- Shows magnetic north in a desk compass, and must be told apart from its south end at a glance.
- Datum: the underside of the cap that carries it, on the axis of rotation.
- Cap: a ring face 5.6 mm across lies on top of the needle. A spigot, 4.5 mm at its root, passes through and is spread over underneath.
- The point of support is 2.5 mm above the datum; the glass is 4.0 mm above, the card 4.7 mm below.
- The card's degree ticks start at radius 32.4 mm, and the wall is at 34.5 mm.
- It swings all round and must stay clear on a desk sloping 5°.
- At northern mid-latitudes the field pulls the north end down with about 1 µN·m.
- 1,500 a year, indoors.

To read degrees the tips should almost touch the ticks, so the needle is 64 mm long and ends 0.3 to 0.5 mm inside them. The tips are 1 mm wide.

It has to hold its magnetism, which calls for hard steel. Spring steel strip 0.4 mm thick is sold hard, so it can be laser-cut, polished and blackened without heat treatment that would warp it. Each arm narrows beyond the hub, widens to 7.4 mm at 16.5 mm from the centre and tapers to the tip. That gives a traditional outline, symmetrical side to side.

The 4.5 mm hole lies 0.1 mm toward north. The strip weighs about 0.8 g, so the longer south arm gives 0.8 µN·m against the dip. The engraved line takes 2.5 mg from the north arm, 15.4 mm out, which adds 0.4 µN·m. That makes 1.2 µN·m. The white paint on the north arm (see below) weighs about 2.6 mg at 0.025 mm thick, 19 mm out, and takes back 0.5 µN·m. That leaves 0.7 µN·m against a pull of about 1, and the difference is stoned off the low tip, here the north one, after magnetising.

An engraved line 7 mm long marks the north arm. Alone it is not enough: it is 0.15 mm wide, on a black needle whose arms are otherwise alike, so north couldn't be told by it at a glance. The top of the north arm is therefore painted white from 12 mm out to the tip, before the needle is balanced. On a slope of 7° the tips still clear card and glass.

The model, in CadQuery:

```python
"""Needle. Strip that is sold hard. The top of the north arm is painted white from 12 mm out to the tip. On its cap it is magnetised, north at -x, and then stoned at the low tip until it hangs level.
The origin is on the strip's underside, midway between the tips; the brief's datum lies at x = -0.1, z = 0.4."""

from math import cos, radians, sin
import cadquery as cq

LINE_W = 0.15
LINE_DEPTH = 0.3
NEEDLE_T = 0.4
NEEDLE_HUB_R = 4
NEEDLE_ROOT = 30
NEEDLE_WAIST, NEEDLE_WIDE, NEEDLE_FLANK, NEEDLE_TIP = (7, 1.7), (16.5, 3.7), (24, 1.4), (32, 0.5)  # distance, half width
NEEDLE_HOLE, DIP_OFFSET = 4.5, 0.1  # the hole lies this far toward north, so that the south arm balances the dip of the field
NORTH_INDEX = (12, 19)


def polar(r, angle):
    return r * cos(radians(angle)), r * sin(radians(angle))


def north(point):
    return -point[0], point[1]


root = polar(NEEDLE_HUB_R, NEEDLE_ROOT)
needle = (
    cq.Workplane("XY")
    .moveTo(-NEEDLE_TIP[0], 0)
    .lineTo(*north(NEEDLE_TIP))
    .threePointArc(north(NEEDLE_FLANK), north(NEEDLE_WIDE))
    .threePointArc(north(NEEDLE_WAIST), north(root))
    .threePointArc((0, NEEDLE_HUB_R), root)
    .threePointArc(NEEDLE_WAIST, NEEDLE_WIDE)
    .threePointArc(NEEDLE_FLANK, NEEDLE_TIP)
    .lineTo(NEEDLE_TIP[0], 0)
    .mirrorX()
    .extrude(NEEDLE_T)
)
hole = cq.Workplane("XY").center(-DIP_OFFSET, 0).circle(NEEDLE_HOLE / 2).extrude(NEEDLE_T)
line = (
    cq.Workplane("XY", origin=(-NORTH_INDEX[1], 0, NEEDLE_T - LINE_DEPTH))
    .box(NORTH_INDEX[1] - NORTH_INDEX[0], LINE_W, LINE_DEPTH, centered=(False, True, False))
)

result = needle.cut(hole).cut(line)
```
